The last gear of a valve actuator turns the output shaft through 90° plus 7° of overtravel at each end, and also meets the end stops. It sits on a 13.94 mm square, its corners turned to 17.4 mm diameter, 11.7 mm long, between a shoulder below and a shim above. The driving pinion has 11 teeth of module 1.5, shifted by +0.4, on an axis 30.75 mm away; its teeth reach past the square's length at both ends. Two fixed aluminium stop faces stand 224° apart, centred on the pinion's direction, and begin 16.3 mm from the shaft's axis. Rated torque is 50 N m for 8,000 cycles in grease, with rare hand loads of about 75 N m. Yearly need: 5,000.

Tooth contact governs here. At 50 N m the force on the 22.5 mm pitch radius is 2.2 kN, and over the full 11.7 mm face that gives about 1,900 MPa. At 75 N m it is about 2,300 MPa, acceptable only because it is rare. So the part is 16MnCr5, hobbed and case-hardened, with teeth running straight through both faces to let the hob pass.

The mating wheel would have 30 teeth, shifted by -0.4 to keep the centre distance. Only 104° of travel is needed, so ten teeth remain, spanning 120°. That is also what the 224° between the stops leaves.

The cut flanks are the stop faces. They run radially out to the tooth root at 20 mm and meet the stops beyond 16.3 mm. At 50 N m the aluminium sees roughly 65 MPa.

The hub is 29 mm across, with 5 mm of steel outside the square's eased corners and 1.5 mm fillets where the flanks begin.

CAD program (build123d, mm):

```python
"""Sector, turned as it stands with the valve shut.

The origin is on the shaft's axis, 34.6 mm below the shoulder that the sector sits on; the pinion is toward 144 degrees.
"""

from math import acos, cos, degrees, pi, radians, sin, tan
from build123d import *

SQUARE = 14
SQUARE_R = 1.3
TRAVEL = 90
LAST_MESH = (1.5, 11, 30)
SHIFT = 0.4
THINNING = 0.06
SECTOR_TEETH = 10
SECOND_WAY = 144
SECTOR_Z = (34.6, 46.3)


def polar(r, angle):
    return Vector(r * cos(radians(angle)), r * sin(radians(angle)))


SECTOR_WAY, SECTOR_HALF = SECOND_WAY - TRAVEL / 2, SECTOR_TEETH * 180 / LAST_MESH[2]
CUT = Mode.SUBTRACT


def prism(sketch, z0, z1, taper=0, mode=Mode.ADD, plane=Plane.XY):
    """The sketch at z0, drawn to z1 and narrowing by the taper."""
    solid = Solid.extrude(Pos(0, 0, z0) * sketch.face(), (0, 0, z1 - z0))
    if taper:
        solid = solid.draft([f for f in solid.faces() if abs(f.normal_at().Z) < 0.5], Plane((0, 0, z0), z_dir=(0, 0, z1 - z0)), taper)
    add(plane * solid, mode=mode)


def wedge(r, start, end):
    return Face(Wire.make_polygon([(0, 0), *[polar(r, start + (end - start) * k / 4) for k in range(5)]]))


def drive_square():
    """The square hole with eased corners that takes the output shaft."""
    with BuildSketch() as s:
        RectangleRounded(SQUARE, SQUARE, SQUARE_R)
    return s.sketch


def gear(module, teeth, shift=0, turn=0, addendum=1):
    """Involute outline, 20 degrees, with a tooth toward turn."""
    pitch, base = module * teeth / 2, module * teeth / 2 * cos(radians(20))
    root, tip = pitch + module * (shift - 1.25), pitch + module * (shift + addendum)
    involute = lambda r: tan(acos(base / r)) - acos(base / r)
    half = lambda r: degrees((pi / 2 + 2 * shift * tan(radians(20)) - THINNING) / teeth + involute(pitch) - involute(r))
    low = max(base, root + 0.28 * module)
    radii, edges = [low + (tip - low) * f for f in (0, 0.12, 0.35, 0.65, 1)], []
    for k in range(teeth):
        a, step = turn + 360 * k / teeth, 360 / teeth
        rise, fall = [polar(r, a - half(r)) for r in radii], [polar(r, a + half(r)) for r in radii[::-1]]
        edges += [Edge.make_spline(rise), Edge.make_three_point_arc(rise[-1], polar(tip, a), fall[0]), Edge.make_spline(fall),
                  Edge.make_three_point_arc(fall[-1], polar(root, a + step / 2), polar(low, a + step - half(low)))]
    return Face(Wire(edges))


def sector_outline(rim):
    with BuildSketch() as s:
        add(rim)
        add(wedge(40, SECTOR_WAY - SECTOR_HALF, SECTOR_WAY + SECTOR_HALF), mode=Mode.INTERSECT)
        Circle(14.5)
        fillet([v for v in s.vertices() if abs(Vector(v).length - 14.5) < 0.01 and abs(v.Y) > 0.1], 1.5)
    return s.sketch


with BuildPart() as p:
    prism(sector_outline(gear(LAST_MESH[0], LAST_MESH[2], -SHIFT, SECTOR_WAY + 180 / LAST_MESH[2])), *SECTOR_Z)
    prism(drive_square(), *SECTOR_Z, mode=CUT)

result = p.part
```
